This part is the roof of a 550 mm rotary mower deck, and carries its engine. Datum: the engine's shaft and the roof's top face.

- Engine: 70 mm pilot, three M10 on a 203 mm circle, one straight ahead. A single cylinder at 3,000 rpm; engine and alternator weigh 18 kg.
- Alternator: shaft 225 mm behind, two M8 80 mm to each side. It slides 10 back and 16 forward. Its 78 mm pulley enters from above.
- Four 8 mm thick hangers with 24 mm tabs weld on top, 265 mm to each side, 148 behind and 112 ahead. Ribs are welded between them.
- Side walls: inner faces 282 mm from the centre. The rear wall is round, 285 mm outside radius.
- Belt guard below: M6 at 160 behind and 100 ahead, 80 to each side.
- Front curtain: hung 342 mm ahead and 22 below the top, on ten M6 at 28, 76, 132, 180 and 236 to each side.
- 300 a year.

Nearly everything here mounts on one level, so I use a single 3 mm mild steel plate, laser cut with all its openings and folded once. Separate ribs stiffen it against the engine.

The fold is a 55 mm lip at the front. It stiffens that edge and holds the curtain's ten pressed-in nuts.

At the rear the plate follows the round wall with 3 mm to spare, which leaves a ledge for the weld. The rear hangers lie 304 mm from the shaft, outside that circle. So the plate keeps square corners there, out to 185 mm behind the shaft.

Slots of 24.2 x 8.1 mm take the hangers' tabs and place them without measuring. The alternator has two 9 mm slots with 26 mm of travel. Between them an 83 mm wide opening lets its pulley through and leaves 2.7 mm on each side. The engine's opening is 70.4 mm, so the pilot centres it.

CAD program (FreeCAD, mm):

```python
"""Deck top, in the mower's coordinates: x forward, y left, z up. The engine's shaft stands at x = 410, y = 0; the top face is z = 250."""

from math import cos, pi, radians, sin, sqrt
import FreeCAD as App
import Part
from FreeCAD import Vector

SIDES = (-1, 1)
SKIN = 1.52
SHEET = 1.9
WALL = 3.04
PLATE = 4.76
SLAB = 7.94
BLOCK = 9.53
BEND_R = {SKIN: 2, SHEET: 2, WALL: 3.5, PLATE: 5.5}  # inside radius for each gauge
CLEAR = {3: 3.4, 4: 4.5, 5: 5.5, 6: 6.6, 8: 9, 10: 11, 12: 13.5}  # clearance holes
CLINCH = {5: (6.4, 8.7, 2), 6: (8.7, 11, 4)}  # self-clinching nuts: shank, body, height
TAB_PLAY = 0.2
FLAP_YS = (-208, -104, 0, 104, 208)
FLAP_HOLE_PITCH = 56
PIVOT_XS, PIVOT_Z = (390, 650), 340  # rear and front cranks
ARM_L = 131
ARM_RISE = 12
CRANK_Y = 281.2  # outer face of the cranks that carry the hangers (lugs)
LINK_BUSH = (12, 14, 9, 20, 1)
DECK_FLOAT = 1.5
BLADE_X = 410
DECK_Z = 250
DECK_R = 282
DECK_XS = (225, 752)
DECK_LIP, CURTAIN_Z, DECK_CORNER_R = 55, 228, 12
LUG_TAB = 24  # locates a lug in the deck top
LUG_Y = CRANK_Y - BLOCK - LINK_BUSH[4] - DECK_FLOAT  # outer face of the deck's lugs
ENGINE_PCD = 203
ENGINE_PILOT = 70
BELT_L = 740
PULLEY_DS = (112, 71)
ALTERNATOR_EAR_Y = 80
BELT_TRAVEL = (-10, 16)
GUARD_Y = 66
GUARD_EAR = (40, 24)
GUARD_BOLT_XS = (250, 510)


def toward(at, length, angle):
    return at[0] + length * cos(radians(angle)), at[1] + length * sin(radians(angle))


def belt_centres():
    big, small = PULLEY_DS
    straight = BELT_L - pi * (big + small) / 2
    return round((straight + sqrt(straight ** 2 - 2 * (big - small) ** 2)) / 4, 1)


PIVOTS = [(x, PIVOT_Z) for x in PIVOT_XS]
ARM_END = toward((0, 0), ARM_L, 180 - ARM_RISE)
DECK_PINS = [(x + ARM_END[0], z + ARM_END[1]) for x, z in PIVOTS]
ALTERNATOR_X = BLADE_X - belt_centres()
ENGINE_BOLTS = [toward((0, 0), ENGINE_PCD / 2, a) for a in (0, 120, 240)]
FLAP_BOLT_YS = [y + way * FLAP_HOLE_PITCH / 2 for y in FLAP_YS for way in SIDES]
GUARD_BOLTS = [(x, side * (GUARD_Y + GUARD_EAR[1] - 10)) for x in GUARD_BOLT_XS for side in SIDES]


def strip(line, t, half_width, r=None):
    """A folded sheet across the mower: one face follows the line (x, z), the metal lies to its left."""
    r = r or BEND_R[t]
    points = [Vector(x, 0, z) for x, z in line]
    ways = [(b - a).normalize() for a, b in zip(points, points[1:])]
    left = [Vector(-w.z, 0, w.x) for w in ways]
    other = [points[0] + left[0] * t, *(p + (m + n) * (t / (1 + m.dot(n))) for p, m, n in zip(points[1:], left, left[1:])), points[-1] + left[-1] * t]
    side = Part.Face(Part.makePolygon([*points, *other[::-1], points[0]]))
    side.translate(Vector(0, -half_width, 0))
    sheet = side.extrude(Vector(0, 2 * half_width, 0))
    for p, q, u, v in zip(points[1:], other[1:], ways, ways[1:]):
        inside, outside = (q, p) if u.cross(v).y < 0 else (p, q)
        for corner, radius in ((inside, r), (outside, r + t)):
            bend = [e for e in sheet.Edges if (e.CenterOfMass - corner).Length < 0.001]
            sheet = sheet.makeFillet(radius, bend)
    return sheet


def slot(x, y, z, centres, width, height):
    """Cutter for a slot along x, with its middle at (x, y) and its foot at z."""
    a, r = centres / 2, width / 2
    outline = Part.Wire([
        Part.LineSegment(Vector(x - a, y - r, z), Vector(x + a, y - r, z)).toShape(),
        Part.Arc(Vector(x + a, y - r, z), Vector(x + a + r, y, z), Vector(x + a, y + r, z)).toShape(),
        Part.LineSegment(Vector(x + a, y + r, z), Vector(x - a, y + r, z)).toShape(),
        Part.Arc(Vector(x - a, y + r, z), Vector(x - a - r, y, z), Vector(x - a, y - r, z)).toShape(),
    ])
    return Part.Face(outline).extrude(Vector(0, 0, height))


(rear, front), under, travel = DECK_XS, DECK_Z - WALL, BELT_TRAVEL[1] - BELT_TRAVEL[0]
lip = strip([(front, DECK_Z - DECK_LIP), (front, DECK_Z), (BLADE_X, DECK_Z)], WALL, DECK_R)

plan = Part.makeCylinder(DECK_R + WALL + 3, WALL, Vector(BLADE_X, 0, under))
plan = plan.common(Part.makeBox(BLADE_X, 2 * DECK_R, WALL, Vector(0, -DECK_R, under)))
plan = plan.fuse(Part.makeBox(BLADE_X - rear, 2 * DECK_R, WALL, Vector(rear, -DECK_R, under))).removeSplitter()
corners = [e for e in plan.Edges if e.BoundBox.ZLength > WALL / 2 and e.CenterOfMass.x < rear + 1]
plan = plan.makeFillet(DECK_CORNER_R, corners)
top = lip.fuse(plan).removeSplitter()

cuts = [Part.makeCylinder(ENGINE_PILOT / 2 + 0.2, WALL, Vector(BLADE_X, 0, under))]
for x, y in ENGINE_BOLTS:
    cuts.append(Part.makeCylinder(CLEAR[10] / 2, WALL, Vector(BLADE_X + x, y, under)))
slot_x = ALTERNATOR_X + sum(BELT_TRAVEL) / 2
cuts.append(slot(slot_x, 0, under, travel, PULLEY_DS[1] + 12, WALL))
for side in SIDES:
    cuts.append(slot(slot_x, side * ALTERNATOR_EAR_Y, under, travel, CLEAR[8], WALL))
for x, y in GUARD_BOLTS:
    cuts.append(Part.makeCylinder(CLINCH[6][0] / 2, WALL, Vector(x, y, under)))
tab_l, tab_w = LUG_TAB + TAB_PLAY, SLAB + TAB_PLAY
for x, _ in DECK_PINS:
    for side in SIDES:
        y = side * (LUG_Y - SLAB / 2)
        cuts.append(Part.makeBox(tab_l, tab_w, WALL, Vector(x - tab_l / 2, y - tab_w / 2, under)))
for y in FLAP_BOLT_YS:
    cuts.append(Part.makeCylinder(CLINCH[6][0] / 2, WALL, Vector(front - WALL, y, CURTAIN_Z), Vector(1, 0, 0)))

result = top.cut(cuts).removeSplitter()
Part.show(result)
```
